A small air cylinder stops against a soft ring at each end of its stroke. One ring sits in the piston's front face, the other in the cylinder's rear cap. Datum: the floor of the pocket that holds the ring.
- Pocket: 13.7 mm across, 1.5 mm deep, the same at both ends.
- The moving part must come to rest 2 mm from the datum, 0.5 mm clear of metal.
- An 8 mm rod passes through the ring in the piston.
- The face that lands on it is flat, with a central hole of up to 9.4 mm.
- Resting force: up to 220 N at 7 bar, 180 cycles a minute.
- When air is let in, it must reach the whole face of the piston at once, also inside the ring.
- The ring must stay put without glue, and an assembler shouldn't have to look which way up it goes.
- 20,000 a year.

The ring has to take repeated knocks and hold its height, so it is injection moulded in TPU of 95 Shore A. It is 2 mm thick and thus stands 0.5 mm out of its pocket. At 14 mm across it is 0.3 mm larger than the pocket, which grips it without glue.

The 9 mm bore clears the rod by 0.5 mm all round. About 80 mm² is left to bear, so 220 N makes 2.7 MPa.

A plain ring would seal against the face that rests on it. Air would then push only on the area outside 14 mm, about half of a 20 mm piston, and the start would be weak. A notch 2 mm wide and 0.5 mm deep across the face lets the air inside. The other face has the same notch at right angles, so the ring works either way up and the two notches never meet in one thin spot.

The model, in OpenSCAD:

```openscad
// Bumper. Notched on both faces, so that it goes in either way up.

$fn = 96;

bumper_d = 14;  // 95 Shore A, one at each end of the stroke
bumper_bore = 9;
bumper_t = 2;
bumper_notch_w = 2;  // lets the air inside the ring while the piston rests on it
bumper_notch_depth = 0.5;
eps = 0.01;

module bumper() {
    difference() {
        cylinder(d = bumper_d, h = bumper_t);
        translate([0, 0, -eps])
            cylinder(d = bumper_bore, h = bumper_t + 2 * eps);
        translate([-bumper_d, -bumper_notch_w / 2, -eps])
            cube([2 * bumper_d, bumper_notch_w, bumper_notch_depth + eps]);
        translate([-bumper_notch_w / 2, -bumper_d, bumper_t - bumper_notch_depth])
            cube([bumper_notch_w, 2 * bumper_d, bumper_notch_depth + eps]);
    }
}

bumper();
```
